Design the tail end of a 20 mm bore air cylinder: it closes the barrel, cushions the piston and carries the rear pivot. Take the barrel's end face as zero, plus toward the tail.

The barrel (20 mm bore, 0.65 mm wall) is rolled into the cap at -2.6 and sealed by an 18 x 1 O-ring. The piston stops at -7, with its 9 mm boss reaching +12 through a 9 x 12 x 2.8 cushion seal. An 8 mm pivot pin crosses the axis at +19, square to the port. Its fork is 16.1 mm wide inside and needs room forward to +7. Some customers instead clamp the tail by M22 x 1.5, from a shoulder at +16 to +36.

The G1/8 port takes 5.5 mm studs. A captive M3 x 0.35 needle, 9.1 mm long with a 3.45 mm head, sets the cushion from the port's side; 2.5 mm balls are available to shut drillings. Allow for 15 bar, 1500 N blows and 30 mm diameter. We build 20,000 yearly.

The fork and the tail thread want the same metal. I turn the cap from 6061-T6 bar with the full M22 thread, then mill a 15.8 mm tongue through it back to +7. The thread remains as two arcs for a nut, and the fork swings with 0.3 mm of play.

The pivot hole is 8 mm, with 1 mm chamfers. That leaves 13.8 mm of bearing length, so 1500 N gives 1500 / (8 × 13.8) = 14 MPa.

The 9.6 mm cushion recess ends at +13.5. It clears the boss by 1.5 mm and leaves 1.5 mm of metal before the pivot hole.

The needle's well is centred at +3.5 and stays 1.25 mm clear of the tongue's cut. A staked lip holds the needle in. Air reaches it by a 1.4 mm drilling and returns by a radial 1.5 mm one, shut outside by a ball. The port fits between the tongue's flanks, 6 mm deep with a thread relief. Anodising finishes the cap.

The model, in OpenSCAD:

```openscad
// Rear cap.

$fn = 96;
EPS = 0.01;

BORE = 20;
BARREL_D = 21.3;  // precision-drawn cylinder tube, bought with its bore finished: 20 H9, Ra 0.4
ROLL_AT = 2.6;  // middle of the rolled groove, from the barrel's end
ROLL_R = 2;  // radius of its bead
ROLL_DEPTH = 0.7;
EDGE = 0.3;
OVERLAP = 1;  // a step in a turned outline lies this far inside the groove that removes it
FIT = 0.03;  // comes off a shaft that is pushed into its seat
CAP_D = 27;
CAP_L = 16;
CAP_EDGE = 0.4;
MOUNT_D = 22;
MOUNT_L = 20;
MOUNT_CHAMFER = 1.1;
COLLAR_L = 2;  // ISO 6432 centring collar, 22 h9
RELIEF_D = 19.8;
RELIEF_L = 3;
SPIGOT_L = 7;
SPIGOT_LEAD = [0.2, 0.55];
RING_GAP = 0.8;
RING_GROOVE_W = 1.3;
BARREL_RING_AT = 5.4;
PORT_D = 9.728;
PORT_FROM_SHOULDER = 8.2;
PORT_SEAT = 11.5;
SEAT_W = 14;  // the seat stands between two narrow ledges
LEDGE_DEPTH = 0.7;
PORT_DEPTH = 6;  // ISO 16030 port, for studs up to 5.5 long; its floor keeps any longer stud off the piston's boss
PORT_RELIEF_D = 10;  // the thread runs out here, so a stud is free down to the floor
PORT_RELIEF_L = 1.5;
PORT_WAY_D = 5;  // through the floor
PORT_CSK = 10.2;
TONGUE_W = 15.8;  // ISO 6432 clevis, 16 d13: 15.68 to 15.95
PIVOT_D = 8;  // ISO 6432 pin, H9
PIVOT_CSK = 10;
PIVOT_BEHIND = 3;  // from the rear shoulder
PIVOT_CLEAR = 12;
RECESS_D = 9.6;
RECESS_L = 20.5;
MOUTH_D = 10.4;
MOUTH_L = 1;
CUSHION_GROOVE_D = 12.4;
CUSHION_GROOVE_W = 3.15;
BYPASS_D = 1.4;  // from the cap's face to the needle's chamber, with 0.8 of wall to each groove
BYPASS_R = 7.7;
BYPASS_ANGLE = 19;
RETURN_D = 1.5;  // radial, from the outside past the needle's seat hole to the recess
RETURN_ANGLE = 37;
BALL_D = 2.5;  // a pressed ball shuts its outer end, this far under the surface
BALL_PRESS = 0.03;
BALL_UNDER = 0.2;
SPOT = 0.2;  // the chamfer that spotting leaves on these holes
DRILL_POINT = 140;
NEEDLE_SIDE = 8.5;
NEEDLE_AT = 3.5;  // from the barrel's end
WELL_D = 4.5;
LIP_D = 2.7;
LIP_TOP = 6.3;
WELL_FLOOR = 6.4;
LIP_UNDER = 5.4;
GLAND_D = 3.5;  // the bore that the needle's O-ring runs in
GLAND_FLOOR = 1.6;
NEEDLE_D = 3;  // M3 x 0.35
NEEDLE_PITCH = 0.35;
NEEDLE_TAP_END = -2.6;  // the tap's lead lies beyond the thread of the shut needle
CHAMBER_FLOOR = -3.4;
SEAT_D = 1.6;
SEAT_HOLE_END = -6.3;
PORT_AT = CAP_L - PORT_FROM_SHOULDER;
CAP_END = CAP_L + MOUNT_L;
PIVOT_AT = CAP_L + PIVOT_BEHIND;
PORT_FLOOR = PORT_SEAT - PORT_DEPTH;
POINT_SLOPE = tan(90 - DRILL_POINT / 2);
CHAMBER_D = NEEDLE_D - NEEDLE_PITCH;
SEAT_AT = CHAMBER_FLOOR - (CHAMBER_D - SEAT_D) / 2 * POINT_SLOPE;
BYPASS_L = SPIGOT_L + NEEDLE_AT;
RETURN_L = (CAP_D - RECESS_D) / 2;
BALL_SEAT_D = BALL_D - BALL_PRESS;
BALL_AT = BALL_UNDER + BALL_D / 2;
BALL_STOP = BALL_AT + sqrt(pow(BALL_D, 2) - pow(RETURN_D, 2)) / 2;  // the ball comes to rest on the return's edge
BALL_SEAT_L = BALL_STOP - (BALL_SEAT_D - RETURN_D) / 2 * POINT_SLOPE;

// The section of a groove or a bore.
module ring_section(d1, d2, z1, z2) {
    translate([d1 / 2, z1]) square([(d2 - d1) / 2, z2 - z1]);
}

// A drilled hole that goes down from z = 0 and ends in the drill's point.
module drilled(d, depth, spot = 0) {
    mouth = spot > 0 ? [[d / 2 + spot, EPS], [d / 2 + spot, 0], [d / 2, -spot]] : [[d / 2, EPS]];
    rotate_extrude()
        polygon(concat([[0, EPS]], mouth, [[d / 2, -depth], [0, -depth - d / 2 * POINT_SLOPE]]));
}

// A 90 degree countersink that goes down from z = 0.
module countersink(d, csk) {
    h = (csk - d) / 2;
    translate([0, 0, -h - EPS])
        cylinder(d1 = d - 2 * EPS, d2 = csk + 2 * EPS, h = h + 2 * EPS);
}

// From the cylinder's axis, facing the way of the port.
module port_way(side = 0, at = PORT_AT) {
    translate([side, 0, at]) rotate([-90, 0, 0]) children();
}

// From the cap's inner face to the start of its shoulder.
function spigot_outline() =
    let (r = (BORE - FIT) / 2, across = SPIGOT_LEAD[0], along = SPIGOT_LEAD[1])
    [[r - across, -SPIGOT_L], [r, -SPIGOT_L + along], [r, 0],
     [CAP_D / 2 - CAP_EDGE, 0], [CAP_D / 2, CAP_EDGE], [CAP_D / 2, CAP_L - CAP_EDGE]];

// From the shoulder's edge over collar, relief and thread to the end face.
function mount_outline() =
    let (r = MOUNT_D / 2, step = (MOUNT_D - RELIEF_D) / 2, relief = CAP_L + COLLAR_L)
    [[CAP_D / 2 - CAP_EDGE, CAP_L], [r, CAP_L], [r, relief], [r - step, relief],
     [r - step, relief + RELIEF_L - step], [r, relief + RELIEF_L],
     [r, CAP_END - MOUNT_CHAMFER], [r - MOUNT_CHAMFER, CAP_END]];

// From the bottom of the cushion recess to the cap's inner face.
function recess_outline() =
    let (face = -SPIGOT_L)
    [[RECESS_D / 2, face + RECESS_L], [RECESS_D / 2, face + MOUTH_L + OVERLAP],
     [MOUTH_D / 2, face + MOUTH_L + OVERLAP], [MOUTH_D / 2, face + EDGE], [MOUTH_D / 2 + EDGE, face]];

// The needle's well, gland, thread, chamber and seat.
module needle_hole() {
    rotate_extrude()
        polygon([
            [0, CAP_D / 2], [WELL_D / 2, CAP_D / 2],
            [WELL_D / 2, WELL_FLOOR], [LIP_D / 2, LIP_TOP], [LIP_D / 2, LIP_UNDER], [GLAND_D / 2, LIP_UNDER],
            [GLAND_D / 2, GLAND_FLOOR], [NEEDLE_D / 2, GLAND_FLOOR],
            [NEEDLE_D / 2, NEEDLE_TAP_END], [CHAMBER_D / 2, NEEDLE_TAP_END], [CHAMBER_D / 2, CHAMBER_FLOOR],
            [SEAT_D / 2, SEAT_AT], [SEAT_D / 2, SEAT_HOLE_END],
            [0, SEAT_HOLE_END - SEAT_D / 2 * POINT_SLOPE]
        ]);
}

// The turned cap, with the origin where the barrel ends.
module turned_cap() {
    ring = -BARREL_RING_AT - RING_GROOVE_W / 2;
    seal = MOUTH_L - SPIGOT_L;
    rotate_extrude()
        difference() {
            polygon(concat(recess_outline(), spigot_outline(), mount_outline(),
                           [[0, CAP_END], [0, RECESS_L - SPIGOT_L]]));
            // groove that the barrel is rolled into
            translate([BORE / 2 - ROLL_DEPTH + ROLL_R, -ROLL_AT]) circle(ROLL_R);
            // grooves for the barrel's O-ring and the cushion seal
            ring_section(BORE - 2 * RING_GAP, BARREL_D, ring, ring + RING_GROOVE_W);
            ring_section(0, CUSHION_GROOVE_D, seal, seal + CUSHION_GROOVE_W);
        }
}

// The cap before its tongue and pivot hole are cut.
module cap_body() {
    difference() {
        turned_cap();

        // flat seat of the port, and a ledge along each side
        translate([-CAP_D, PORT_SEAT, -EPS])
            cube([2 * CAP_D, CAP_D, CAP_L + 2 * EPS]);
        for (x = [SEAT_W / 2, -SEAT_W / 2 - CAP_D])
            translate([x, PORT_SEAT - LEDGE_DEPTH, -EPS])
                cube([CAP_D, LEDGE_DEPTH + EPS, CAP_L + 2 * EPS]);

        // port: thread, relief, floor and the way through it
        port_way() {
            translate([0, 0, PORT_SEAT]) countersink(PORT_D, PORT_CSK);
            translate([0, 0, PORT_FLOOR]) cylinder(d = PORT_D, h = PORT_DEPTH + EPS);
            translate([0, 0, PORT_FLOOR]) cylinder(d = PORT_RELIEF_D, h = PORT_RELIEF_L);
            cylinder(d = PORT_WAY_D, h = PORT_FLOOR + EPS);
        }

        // the cushion's way: bypass, needle, return and the seat of its ball
        rotate([0, 0, -BYPASS_ANGLE])
            translate([BYPASS_R, 0, -SPIGOT_L])
                rotate([180, 0, 0])
                    drilled(BYPASS_D, BYPASS_L, SPOT);
        port_way(NEEDLE_SIDE, NEEDLE_AT) needle_hole();
        translate([0, 0, NEEDLE_AT])
            rotate([0, 90, -RETURN_ANGLE])
                translate([0, 0, CAP_D / 2]) {
                    drilled(RETURN_D, RETURN_L + RETURN_D);
                    drilled(BALL_SEAT_D, BALL_SEAT_L, SPOT);
                }
    }
}

difference() {
    cap_body();

    // tongue
    for (x = [TONGUE_W / 2, -TONGUE_W / 2 - CAP_D])
        translate([x, -CAP_D, PIVOT_AT - PIVOT_CLEAR])
            cube([CAP_D, 2 * CAP_D, CAP_END]);

    // pivot hole, countersunk from both sides
    translate([0, 0, PIVOT_AT]) {
        rotate([0, 90, 0])
            cylinder(d = PIVOT_D, h = TONGUE_W + 2 * EPS, center = true);
        for (side = [1, -1])
            rotate([0, side * 90, 0])
                translate([0, 0, TONGUE_W / 2])
                    countersink(PIVOT_D, PIVOT_CSK);
    }
}
```
